This wheel body joins a hard plastic tyre to the free axle of a toy car, and has to come off and go on again by hand. From the rim's inner edge outward, the axle ends its round part, 4.8 mm across, at 7.5 mm and goes on as a cross, 4.8 mm across with 1.8 mm arms, to 17.3 mm; the tyre is 20.6 mm wide on a seat of 31.0 mm diameter, and its low bead, 0.5 mm high, lies between 8.2 and 13.8 mm. The car's side wall is 3 mm inside the rim, and the wheel takes up to 36 N from the floor. 40,000 are needed a year.

I mould it in ABS, with two slides round the outside because the bead's groove is an undercut. The groove is 1.1 mm deep, so the 0.5 mm bead never touches its floor and the tyre rests on the seat.

The barrel is 1.1 mm thick, exactly the groove's depth, and would be cut through there. A ring inside it, down to a radius of 12.4 mm, gives about 2 mm under the groove, and the spokes meet it.

Five solid spokes widen from 2.5 mm at the hub to 4.7 at the barrel. A round socket in each, 2.4 mm wide and 4.5 deep, takes material out of the widest part.

The hub is 10.3 mm long and starts at the axle's shoulder. Within its outermost 5 mm the hole grips two opposite arms by 0.1, so the hub gives a little and can be refitted; the rest guides with 0.06 mm of play, which the draft widens to 0.15 at the shoulder. Its face stands 0.5 mm beyond the cross's end.

The model, in CadQuery:

```python
"""Front rim."""

import cadquery as cq
from math import radians, tan

PLAY = 0.1
CROSS_D, CROSS_ARM, CROSS_LAND = 4.8, 1.8, 5
RIB = 1
DRAFT = 0.5
LEAD = 0.3
GRIP, SLIP = 0.1, 0.06  # a press fit: tight across the faces that grip, clear between them
FRONT_RIM_R = 15.5
FRONT_RIM_W = 21
FRONT_FACE, FRONT_RING_R, FRONT_RING_TOP, FRONT_RING_BACK = 15.8, 12.4, 14.5, 7
FRONT_HUB_R, FRONT_HUB_TOP, FRONT_HUB_BACK = 4, 17.8, 7.5
FRONT_SPOKE_W, FRONT_SPOKE_DEEP = (2.3, 4.7), 6.5
SOCKET_R, SOCKET_D, SOCKET_DEEP = 11.6, 2.4, 4.5
FRONT_WELL = (14.4, 8.2, 13.8)
SPOKES = 5
FRONT_CROSS_TURN = 54


def level(z):
    return cq.Workplane("XY", origin=(0, 0, z))


def slope(angle):
    return tan(radians(angle))


def grip_ribs(z, height, d, width, count):
    """Ribs along a bore, which grip a pin of diameter d"""
    ribs = level(z).polarArray(d / 2, 0, 360, count).rect(RIB, width).extrude(height)
    return ribs.cut(level(z).circle((d - GRIP) / 2).extrude(height))


def cross(arm, across, corner=0.2):
    """Section of the brick system's cross axle, or of its hole."""
    return (
        cq.Sketch()
        .rect(2 * across, arm)
        .rect(arm, 2 * across)
        .clean()
        .vertices(cq.selectors.BoxSelector((-arm, -arm, -1), (arm, arm, 1)))
        .fillet(corner)
        .reset()
        .circle(across / 2, mode="i")
        .clean()
    )


def barrel(radius, width, well, ring_r, step_top, ring_top, ring_back):
    """A rim: a thin barrel, drawn in to a ring under the tyre's bead."""
    well_r, well_from, well_to = well
    bore, lean = radius - 1.1, slope(2 * DRAFT)
    return (
        cq.Workplane("XZ")
        .polyline([
            (radius, 0), (radius, well_from - LEAD), (well_r, well_from), (well_r, well_to), (radius, well_to + LEAD), (radius, width),
            (bore, width), (bore - (width - step_top) * 2 * lean, step_top), (ring_r, ring_top), (ring_r + (ring_top - ring_back) * lean, ring_back),
            (bore - ring_back * lean, ring_back), (bore, 0),
        ])
        .close()
        .revolve(360, (0, 0, 0), (0, 1, 0))
        .faces(">Z").edges().fillet(0.35)
    )


def spoke_section(r, width, top, deep, corner):
    """A spoke across its length at radius r: flat in front, drafted, round at the back."""
    back = width / 2 - deep * slope(2 * DRAFT)
    return (
        cq.Sketch()
        .polygon([(-back, top - deep), (back, top - deep), (width / 2, top), (-width / 2, top), (-back, top - deep)])
        .vertices("<Y")
        .fillet(corner * back)
        .reset()
        .moved(cq.Location((0, 0, r)))
    )


def cross_hole(back, top, turn):
    """A wheel's cross hole. A land at the front grips two opposite arms over their whole width, so that the hub springs and isn't crushed; the rest guides"""
    arm, across = CROSS_ARM + SLIP, CROSS_D + SLIP
    deep = top - CROSS_LAND - back
    grow = deep * slope(DRAFT)
    section = cross(arm, across)
    wide = cross(arm + 2 * grow, across + 2 * grow, 0.2 - grow)
    guide = level(back).placeSketch(wide, section.moved(cq.Location((0, 0, deep)))).loft(ruled=True)
    land = (
        level(top - CROSS_LAND)
        .placeSketch(section)
        .extrude(CROSS_LAND)
        .cut(grip_ribs(top - CROSS_LAND, CROSS_LAND, CROSS_D, arm, 2))
    )
    lead_in = cq.Workplane(obj=cq.Solid.makeCone(1.7, 1.1, 0.6, pnt=cq.Vector(0, 0, back)))
    return guide.union(land).union(lead_in).rotate((0, 0, 0), (0, 0, 1), turn)


ends = (FRONT_HUB_R - 1, FRONT_RIM_R - 1)
spoke = (
    cq.Workplane("YZ")
    .placeSketch(*[spoke_section(r, w, FRONT_RING_TOP, FRONT_SPOKE_DEEP, 0.8) for r, w in zip(ends, FRONT_SPOKE_W)])
    .loft(ruled=True)
)
front = cq.Solid.extrudeLinear(spoke.faces(">Z").val(), cq.Vector(0, 0, FRONT_FACE - FRONT_RING_TOP))
spoke = spoke.union(cq.Workplane(obj=front)).intersect(level(0).circle(FRONT_WELL[0] - PLAY).extrude(FRONT_RIM_W))

rim = barrel(FRONT_RIM_R, FRONT_RIM_W, FRONT_WELL, FRONT_RING_R, FRONT_FACE - 0.4, FRONT_RING_TOP, FRONT_RING_BACK)
hub = level(FRONT_RING_TOP).circle(FRONT_HUB_R)
rim = rim.union(level(FRONT_RING_TOP).circle(FRONT_HUB_R).extrude(FRONT_HUB_BACK - FRONT_RING_TOP, taper=2 * DRAFT))
rim = rim.union(hub.extrude(FRONT_HUB_TOP - FRONT_RING_TOP, taper=2 * DRAFT))
for i in range(SPOKES):
    rim = rim.union(spoke.rotate((0, 0, 0), (0, 0, 1), i * 360 / SPOKES))

# A round socket in each spoke
rim = rim.cut(
    level(FRONT_FACE)
    .polarArray(SOCKET_R, 0, 360, SPOKES)
    .circle(SOCKET_D / 2)
    .extrude(-SOCKET_DEEP, taper=2 * DRAFT)
)
rim = rim.cut(cross_hole(FRONT_HUB_BACK, FRONT_HUB_TOP, FRONT_CROSS_TURN))

result = rim
```
